A heavy arm turns on a vertical spindle in two taper roller bearings at the top of a tubular column. A locknut preloads them from below, but nobody can reach it right under the bearing. A spacer is wanted between the two, 60 a year.

Measured downward from the lower bearing's inner-ring face:
- Spindle: 80 mm, ground. Its M80 x 2 thread can start where the spacer ends.
- A rubber lip seal for a 100 mm shaft sits in the housing from 4 to 16. It is already in place when the spacer is pushed up from below, and it must run on the spacer.
- The column is closed down to 48. From 48 to 148 there is a round hand hole.
- Locknut: 105 across, 15 thick.
- Axial force about 20 kN, preload included.
- Greased inside, dusty air outside. Slow turning by hand.

Two jobs meet in one ring: it passes the nut's force to the bearing, and it is the shaft that the seal runs on. C45 is hard enough for a slow lip and cheap to turn from hollow bar.

The length is 65. The nut then lies from 65 to 80 below the bearing, with its upper face 17 mm inside the hand hole, where a hook spanner can get at it.

The seal sets the outside at 100. The bore is 80.1, so it slides over the ground spindle. Between them remain 10 mm of wall, or 2,800 mm² of section, and 20 kN make only 7 MPa, so the sleeve won't settle and lose the preload.

The upper outer edge has a 2 mm chamfer, because it has to open the seal's lip on the way up. The running surface is finished in a single pass, with no step for the lip to catch on.

The model, in FreeCAD:

```python
"""Slew sleeve. z = 0 is its lower face, on the locknut, and z points up; the bearing's inner-ring face, from which the brief measures down, is at z = 65."""

import FreeCAD as App
import Part
from FreeCAD import Vector

LEAD_IN = 0.5
SLEW_BEARING = (80, 125, 29, 22)
SLEW_SEAL = (100, 130, 12)
SLEW_SLEEVE_L = 65


def half_section(*points):
    """The half section of a turned piece as (diameter, z); a third number chamfers that corner."""
    plain, corners = [Vector(p[0] / 2, 0, p[1]) for p in points], []
    for k, p in enumerate(points):
        here, beside = plain[k], (plain[k - 1], plain[(k + 1) % len(plain)])
        corners += [here + (v - here).normalize() * p[2] for v in beside] if len(p) == 3 else [here]
    return Part.Face(Part.makePolygon(corners + corners[:1]))


bore, land = SLEW_BEARING[0] + 0.1, SLEW_SEAL[0]
section = half_section((bore, 0, LEAD_IN), (land, 0, LEAD_IN), (land, SLEW_SLEEVE_L, 2), (bore, SLEW_SLEEVE_L, LEAD_IN))

result = section.revolve(Vector(0, 0, 0), Vector(0, 0, 1), 360)
Part.show(result)
```
